Two of these cut the grass under a remote-controlled mower, and each must give way when it hits a stone. It hangs below a rotating bar on a bolt whose shoulder, 18 mm across and 4.4 long, stands 170 mm from the cutter's axis. The bar is 56 mm wide, with an end rounded about that bolt. The cutting circle is 550 mm, inside a housing 570 mm wide, and the cutter turns at 3,000 rpm, always clockwise seen from above. The cut grass should be lifted and thrown out. Sand, stones and wet grass wear it, and the operator changes it in the field. Production needs 600 a year, plus spares.

At 3,000 rpm a swinging knife holds itself out. This one weighs about 0.18 kg with its centre at 215 mm: 0.18 × 0.215 × 314² = 3.8 kN. Across the pivot hole, (50 − 18.3) × 4 = 127 mm² of steel carries that at 30 MPa. The neck beside the wing, 29 mm wide, works harder. The 0.105 kg beyond it pulls with 2.5 kN, 13 mm behind and 2 mm above the neck's middle: 24 MPa from the pull and about 67 and 73 from bending, some 160 MPa at its rear upper edge.

Hardened 42CrMo4 bears that in a smooth section. In a sharp inner corner just there, where the wing leaves the neck 216 mm from the cutter's axis, stones could start a crack, and the knife's end would fly off. So I round that corner to 4 mm; the bend begins 4.4 mm behind the neck's edge, so the radius has room.

It is 4 mm thick on a shoulder of 4.4, so it stays free when the bolt is tight. The tip's corner lies on the 550 mm circle.

The leading edge is ground at 30 degrees from 200 mm outward, where the speed is highest, and keeps a land of 0.5 so that it does not chip at once. Behind it a wing is bent up by 25 degrees to lift the grass. It begins 46 mm from the pivot, beyond the bar's rounded end of 28.

I laser-cut and bend 42CrMo4, then harden and temper it: hard enough for sand, tough enough for stones. Grinding comes last.

The model, in build123d:

```python
"""Knife. Drawn about the cutter's axis: a ground edge leads, a raised wing trails. It swings back on its bolt when it strikes"""

import math
from build123d import *

PLAY = 0.3  # of a pivot bolt in its hole
CUT_D, KNIFE_T, KNIFE_W, KNIFE_PIVOT, KNIFE_EDGE, KNIFE_BEVEL, KNIFE_LAND = 550, 4, 50, 170, 200, 30, 0.5
KNIFE_SHOULDER = (18, KNIFE_T + 0.4)


def polar(centre, radius, degrees):
    return (centre[0] + radius * math.cos(math.radians(degrees)), centre[1] + radius * math.sin(math.radians(degrees)))


def heading(a, b):
    return math.degrees(math.atan2(b[1] - a[1], b[0] - a[0]))


def outline(*corners):
    """A polygon; a corner given with a third number is rounded to that radius."""
    with BuildSketch() as sketch:
        Polygon(*[c[:2] for c in corners], align=None)
        for c in corners:
            if len(c) == 3:
                fillet(sketch.vertices().sort_by_distance((c[0], c[1], 0))[0], c[2])
    return sketch.sketch


def beside(points, distance):
    """The polyline that runs at a distance to the left of the given one."""
    ways = [heading(a, b) for a, b in zip(points, points[1:])]
    turns = [(b - a + 180) % 360 - 180 for a, b in zip(ways, ways[1:])]
    inner = [polar(p, distance / math.cos(math.radians(t / 2)), w + t / 2 + 90) for p, w, t in zip(points[1:], ways, turns)]
    return [polar(points[0], distance, ways[0] + 90), *inner, polar(points[-1], distance, ways[-1] + 90)], turns


def folded(points, thickness, radius=None):
    """The section of a bent sheet: one face follows the points, the metal lies to their left."""
    radius = radius or thickness
    other, turns = beside(points, thickness)
    near = [(*p, radius + thickness * (t > 0)) for p, t in zip(points[1:], turns)]
    far = [(*p, radius + thickness * (t < 0)) for p, t in zip(other[1:], turns)]
    return outline(points[0], *near, points[-1], other[-1], *far[::-1], other[0])


KNIFE_TIP = round(math.sqrt((CUT_D / 2) ** 2 - (KNIFE_W / 2) ** 2))

half, wing = KNIFE_W / 2, KNIFE_TIP - 62
with BuildPart() as part:
    with BuildSketch():
        add(outline((KNIFE_PIVOT, -half), (KNIFE_TIP, -half), (KNIFE_TIP, 0), (KNIFE_TIP - 4, 4), (wing - 2, 4, 4), (wing - 24, half, 10), (KNIFE_PIVOT, half)))
        with Locations((KNIFE_PIVOT, 0)):
            Circle(half)
            Circle((KNIFE_SHOULDER[0] + PLAY) / 2, mode=Mode.SUBTRACT)
    extrude(amount=KNIFE_T)
    with BuildSketch(Plane.YZ.offset(wing + 4)):
        add(folded([(0, 0), (12, 0), polar((12, 0), 24, 25)], KNIFE_T, 3 * KNIFE_T))
    extrude(amount=KNIFE_TIP - wing - 8)
    fillet(part.edges().filter_by(Axis.Z).sort_by_distance((wing + 4, 4, 0))[0], 4)  # between neck and wing, where a sharp corner could crack
    with BuildSketch(Plane.YZ.offset(KNIFE_EDGE)):
        Polygon((-half, KNIFE_LAND), polar((-half, KNIFE_LAND), 10, KNIFE_BEVEL), (-half, 10), align=None)
    extrude(amount=CUT_D / 2, mode=Mode.SUBTRACT)

result = part.part
```
